Each arm of a small walking robot is carried by one of these, so 200,000 are made a year. A child pushes it by hand onto the gearbox shaft, which is 5.4 mm across with flats 3.7 mm apart at 6 mm from its tip, and tapers by 0.6 degrees a side toward the tip. Taking the shaft's tip as datum, 12.5 mm of flats stand clear of the gearbox, of which the joint takes the last 6 mm, and the arm's inner face lies 9.5 mm beyond the tip. The arm is a 2 mm thick plastic strip with a slot 2.05 mm wide and 25 mm long; two 2 mm thread-forming screws, 7 mm long with 5 mm flanged heads, go through that slot from outside. A held arm puts 0.176 N·m on the joint. Any play at the shaft lets the two arms get out of step, and the robot then walks in a curve.

Play at the shaft is the main worry, and a moulded socket alone can't be both easy to make and free of play. The socket is therefore 0.05 mm loose, and four small ribs in it are 0.1 mm tight across the shaft's flats. They yield as the child pushes, so each coupler fits its own shaft.

At 0.176 N·m the ribs take the torque first. Two of them, 2.4 mm apart along the flats, bear 176 / 2.4 = 73 N each on about 2 mm², or 37 MPa, which is close to the 40 MPa or so at which ABS yields. If they give, the flats bear about 11 MPa over the 6 mm depth, which ABS stands easily, but a held arm may then leave up to 0.7 degrees of play. The wall round the socket is about 1 mm.

The other end is a fork of two round bosses, 7 mm apart. Each takes a screw in a 1.6 mm pilot hole, with 5 mm of screw in the plastic. The torque makes 176 / 7 = 25 N on each screw. Two bosses stop the arm from turning, yet let it slide along its slot before the screws are tight.

The part is 15.5 mm long and parted at its waist. A cored hole up the middle keeps the body from sinking. The four ribs are rounds of 0.9 mm, whose backs stay 0.055 mm inside the body's flats near the mouth. Rounds of 1 mm would come out through the flats there by 0.045 mm, and catch in the mould.

CAD program (CadQuery, mm):

```python
"""Coupler. The socket for the gearbox shaft opens at z = 0, the shaft's tip lies at z = 6 and the arm's inner face at z = 15.5; the fork's bosses stand on x."""

from math import radians, sqrt, tan
import cadquery as cq

DRAFT = 0.6
SLOPE = tan(radians(DRAFT))
LEAD_IN = 0.3
SHAFT_D = 5.4
SHAFT_AF = 3.7
COUPLER_L, COUPLER_D, COUPLER_AF, COUPLER_BODY, COUPLER_WAIST, COUPLER_R = 15.5, 7.7, 5.9, 11.5, 9.7, 1.4
SOCKET_L, SOCKET_PLAY, COUPLER_CORE, COUPLER_CORE_L, FORK_HOLE_L = 6, 0.05, 3, 10.2, 5.6
CRUSH, CRUSH_D, CRUSH_AT, CRUSH_LEAD = 0.1, 0.9, 1.2, 1  # four ribs in the socket grip the shaft's flats; their backs stay inside the body's
FORK, FORK_D, FORK_DOME = 7, 4.8, 2
PILOT = 1.6


def double_d(diameter, flats):
    """A circle with two flats that run along x."""
    r, y = diameter / 2, flats / 2
    x = sqrt(r**2 - y**2)
    return (
        cq.Sketch()
        .segment((-x, -y), (x, -y))
        .arc((r, 0), (x, y))
        .segment((-x, y))
        .arc((-r, 0), (-x, -y))
        .assemble()
    )


outline = double_d(COUPLER_D, COUPLER_AF).vertices().fillet(COUPLER_R)
waist = cq.Workplane("XY", origin=(0, 0, COUPLER_WAIST)).placeSketch(outline)
coupler = waist.extrude(-COUPLER_WAIST, taper=DRAFT, combine=False).union(
    waist.extrude(COUPLER_BODY - COUPLER_WAIST, taper=DRAFT, combine=False)
)

boss = (
    cq.Workplane("XZ")
    .moveTo(0, COUPLER_WAIST - FORK_DOME)
    .radiusArc((FORK_D / 2, COUPLER_WAIST), -FORK_D / 2 - 0.1)
    .lineTo(FORK_D / 2 - 0.1, COUPLER_L)
    .lineTo(0, COUPLER_L)
    .close()
    .revolve(360, (0, 0), (0, 1))
)
for x in (-FORK / 2, FORK / 2):
    pilot = cq.Solid.makeCone(
        (PILOT - SLOPE * FORK_HOLE_L) / 2,
        (PILOT + SLOPE * FORK_HOLE_L) / 2,
        FORK_HOLE_L,
        cq.Vector(x, 0, COUPLER_L - FORK_HOLE_L),
    )
    lead_in = cq.Solid.makeCone(PILOT / 2, PILOT / 2 + LEAD_IN, LEAD_IN, cq.Vector(x, 0, COUPLER_L - LEAD_IN))
    coupler = coupler.union(boss.translate((x, 0, 0))).cut(pilot).cut(lead_in)

socket = (
    cq.Workplane("XY")
    .placeSketch(double_d(SHAFT_D + SOCKET_PLAY, SHAFT_AF + SOCKET_PLAY))
    .extrude(SOCKET_L, taper=DRAFT)
)
coupler = coupler.cut(socket)
coupler = coupler.newObject(coupler.faces("<Z").val().innerWires()).edges().chamfer(LEAD_IN)

sections = [
    cq.Wire.makeCircle(CRUSH_D / 2, cq.Vector(0, crest - SLOPE * z + CRUSH_D / 2, z), cq.Vector(0, 0, 1))
    for z, crest in (
        (LEAD_IN, SHAFT_AF / 2 + SOCKET_PLAY),
        (LEAD_IN + CRUSH_LEAD, (SHAFT_AF - CRUSH) / 2),
        (SOCKET_L, (SHAFT_AF - CRUSH) / 2),
    )
]
rib = cq.Workplane(obj=cq.Solid.makeLoft(sections, True))
for angle in (0, 180):
    for x in (-CRUSH_AT, CRUSH_AT):
        coupler = coupler.union(rib.translate((x, 0, 0)).rotate((0, 0, 0), (0, 0, 1), angle))

core = cq.Solid.makeCone(COUPLER_CORE / 2 + SLOPE * COUPLER_CORE_L, COUPLER_CORE / 2, COUPLER_CORE_L)
result = coupler.cut(core)
```
